- Holds a short bevel-gear shaft on two ball bearings in a robot's wrist. The same part serves in two housings.
- Datum: the apex of the bevel gears; lengths along the shaft, in mm.
- Housing: 58 bore, open from 32 to a face at 86, with four M5 threads on a 69 circle.
- Bearings: 20 × 42 × 12. The bevel's shoulder and its shim end at 34; a spur gear's hub bears on the outer inner ring at 92. A 25 mm spacer lies between the rings.
- In one housing, an 80 mm bore bearing ends flush with the face and needs its inner ring, up to 89 across, kept in place. In the other, the recess is 87 across.
- The spur gear's teeth turn from 98.5 on.
- Peak bevel force: 3.1 kN sideways at 21.
- Both bearings take grease from the gear room. 2,000 a year.

The bevel overhangs its bearings, so they should stand far apart. They sit at the two ends, 34 to 46 and 80 to 92 mm, with centres 46 mm apart. The front one then sees 3.1 × (86 − 21) / 46 = 4.4 kN. With half that spacing it would see 5.7 kN.

The sleeve is turned from C45 in two chuckings and blackened. Its body is 57.95 mm across for a slip fit in the housing, with an 8 mm wall round the bearings. Between them the bore narrows to 37 mm, which gives each outer ring a shoulder and still clears the spacer. The seats are only 0.003 mm tight, so the bearings keep their clearance.

A flange 6 mm thick and 85 mm across stands on the housing's face. It overlaps the large bearing's inner ring by 2.5 mm and stays off the outer one, and it fits the 87 mm recess. M5 heads end at 97 mm, 1.5 mm short of the turning gear.

The part in build123d (millimetres):

```python
"""Cartridge."""

import math
from collections import namedtuple
from functools import cache
from build123d import *

Holes = namedtuple("Holes", "side level at d depth kind sink", defaults=("drill", None))
Land = namedtuple("Land", "side level at d")  # a round machined face
Flat = namedtuple("Flat", "side level low high")  # a square machined face, from corner to corner
Groove = namedtuple("Groove", "side level at d")  # for the O-ring that goes round this diameter
Rim = namedtuple("Rim", "side level at d")  # the broken outer edge of a round face
Round = namedtuple("Round", "outside inside", defaults=(None,))  # each reads z, diameter, z, diameter, ... z


def polar(radius, angle, centre=(0, 0)):
    return centre[0] + radius * math.cos(math.radians(angle)), centre[1] + radius * math.sin(math.radians(angle))


def ring(d, count, start=0, centre=(0, 0)):
    return [polar(d / 2, start + 360 * k / count, centre) for k in range(count)]


STOCK = 3  # on the machined faces of castings
LEAD_IN = 0.5
EDGE_BREAK = 0.5
PLAY = 0.05
LIGHT = 0.003
PITCH = {4: 0.7, 5: 0.8, 6: 1, 8: 1.25, 10: 1.5, 12: 1.75, 16: 2, 20: 2.5, 30: 2}
TAP_DRILL = {4: 3.3, 5: 4.2, 6: 5, 8: 6.8, 10: 8.5, 12: 10.2, 16: 14, 20: 17.5, 30: 28}
GROOVE_LAND = 1.2
GROOVE_WIDTH = 3.2
GROOVE_DEPTH = 2
PORT_DRILL = {10: 9, 16: 14.5}
PORT_THREAD = {10: 11, 16: 14}
GEAR_FLOOR = -86
CARTRIDGE_END = 92
CARTRIDGE = Round((34, 58 - PLAY, -GEAR_FLOOR, 85, CARTRIDGE_END), (34, 42 - LIGHT, 46, 37, 80, 42 - LIGHT, CARTRIDGE_END))
CARTRIDGE_SCREWS = Holes("+Z", CARTRIDGE_END, ring(69, 4, 45), 5.5, 6)
CUT = Mode.SUBTRACT


def point(axis, level, at=(0, 0)):
    return Vector({"X": (level, *at), "Y": (at[0], level, at[1]), "Z": (*at, level)}[axis[-1]])


def way(side):
    return point(side, -1 if side[0] == "-" else 1)


def plane(axis, level):
    """The sketch plane across an axis; its coordinates are the two other ones, in order."""
    return {"X": Plane.YZ.offset(level), "Y": Plane.XZ.offset(-level), "Z": Plane.XY.offset(level)}[axis[-1]]


def facing(side, level, at=(0, 0)):
    """A place whose z points toward that side."""
    return Location(Plane(point(side, level, at), x_dir=(0, 1, 0) if side[-1] == "X" else (1, 0, 0), z_dir=way(side)))


def mouths(holes):
    return [facing(holes.side, holes.level, at) for at in holes.at]


def outline(corners):
    """A polygon from corners (a, b) or (a, b, radius)."""
    turn = sum(p[0] * q[1] - q[0] * p[1] for p, q in zip(corners, [*corners[1:], corners[0]]))
    with BuildSketch(mode=Mode.PRIVATE) as sketch:
        Polygon(*[c[:2] for c in (corners if turn > 0 else corners[::-1])], align=None)
        for a, b, *radius in corners:
            if radius and radius[0]:
                fillet(sketch.vertices().sort_by_distance((a, b, 0))[0], radius[0])
    return sketch.sketch


def oblong(low, high, radius=0):
    return outline([(low[0], low[1], radius), (high[0], low[1], radius), (high[0], high[1], radius), (low[0], high[1], radius)])


def disc(d, at=(0, 0)):
    with BuildSketch(mode=Mode.PRIVATE) as sketch:
        with Locations(at):
            Circle(d / 2)
    return sketch.sketch


def prism(sketch, axis, start, end, mode=Mode.ADD):
    extrude(plane(axis, start) * sketch, amount=abs(end - start), dir=point(axis, end - start).normalized(), mode=mode)


def spun(corners, axis="Z", at=(0, 0), mode=Mode.ADD):
    """Revolves a half section, given as (radius, level) or (radius, level, corner radius)."""
    across = Vector(0, 1, 0) if axis == "X" else Vector(1, 0, 0)
    section = Plane(point(axis, 0, at), x_dir=across, z_dir=across.cross(way(axis)))
    revolve(section * outline(corners), Axis(point(axis, 0, at), way(axis)), mode=mode)


def pin(d, axis, start, end, at=(0, 0), mode=Mode.ADD):
    prism(disc(d, at), axis, start, end, mode)


def contour(steps, inside=False):
    """Corners (radius, z) of a stepped shaft or bore, with a lead-in at each end and shoulder; a low step is all lead-in."""
    sign, radii, corners = -1 if inside else 1, [d / 2 for d in steps[1::2]], []
    for k, r in enumerate(radii):
        for z, along, beside in ((steps[2 * k], 1, radii[k - 1:k] if k else []), (steps[2 * k + 2], -1, radii[k + 1:k + 2])):
            step = sign * (r - beside[0]) if beside else math.inf
            if step > 2 * LEAD_IN:
                corners += [(r - sign * LEAD_IN, z), (r, z + along * LEAD_IN)][::along]
            else:
                corners.append((r, z + along * max(step, 0)))
    return corners


def turned(shape):
    inner = contour(shape.inside, True) if shape.inside else [(0, shape.outside[0]), (0, shape.outside[-1])]
    spun(contour(shape.outside) + inner[::-1])


def hole_section(holes):
    """Half section of a hole whose mouth is at z = 0. A tapped one is drilled two pitches deeper."""
    r, floor, over = holes.d / 2, -holes.depth, 0.5
    if holes.kind == "tap":
        core = TAP_DRILL[holes.d] / 2
        wall = [(r, over), (r, floor), (core, floor), (core, floor - 2 * PITCH[holes.d])]
    elif holes.kind == "port":
        core, thread = PORT_DRILL[holes.d] / 2, PORT_THREAD[holes.d]
        wall = [(r, STOCK), (r, -thread), (core, -thread), (core, floor - 4)]
    elif holes.kind == "seat":
        wall = [(r + LEAD_IN, 0), (r, -LEAD_IN), (r, floor)]
    elif holes.sink:
        wall = [(holes.sink[0] / 2, 2 * STOCK), (holes.sink[0] / 2, -holes.sink[1]), (r, -holes.sink[1]), (r, floor)]
    else:
        wall = [(r, over), (r, floor)]
    return [(0, wall[0][1]), *wall, (0, wall[-1][1])]


def hole_cutter(holes):
    with BuildPart(mode=Mode.PRIVATE) as cutter:
        spun(hole_section(holes))
    return cutter.part


def groove_radii(d):
    return round(d) / 2 + GROOVE_LAND, round(d) / 2 + GROOVE_LAND + GROOVE_WIDTH


def machine(*cuts):
    """Takes the stock off faces, breaks their edges, and makes grooves and holes."""
    for cut in cuts:
        clear = cut.level + (3 * STOCK if cut.side[0] == "+" else -3 * STOCK)
        if isinstance(cut, Flat):
            prism(oblong(cut.low, cut.high), cut.side, cut.level, clear, CUT)
        elif isinstance(cut, Land):
            pin(cut.d, cut.side, cut.level, clear, cut.at[0], CUT)
        elif isinstance(cut, Rim):
            inner, low = cut.d / 2 - EDGE_BREAK, cut.level - math.copysign(STOCK, clear - cut.level)
            spun([(inner, cut.level), (inner + STOCK, cut.level), (inner + STOCK, low)], cut.side[1], cut.at[0], CUT)
        elif isinstance(cut, Groove):
            (inner, outer), floor = groove_radii(cut.d), cut.level - math.copysign(GROOVE_DEPTH, clear - cut.level)
            spun([(inner, cut.level), (outer, cut.level), (outer, floor), (inner, floor)], cut.side[1], cut.at[0], CUT)
        else:
            cutter = hole_cutter(cut)
            add([mouth * cutter for mouth in mouths(cut)], mode=CUT)


@cache
def make_cartridge():
    with BuildPart() as sleeve:
        turned(CARTRIDGE)
        machine(CARTRIDGE_SCREWS)
    return sleeve.part


result = make_cartridge()
```
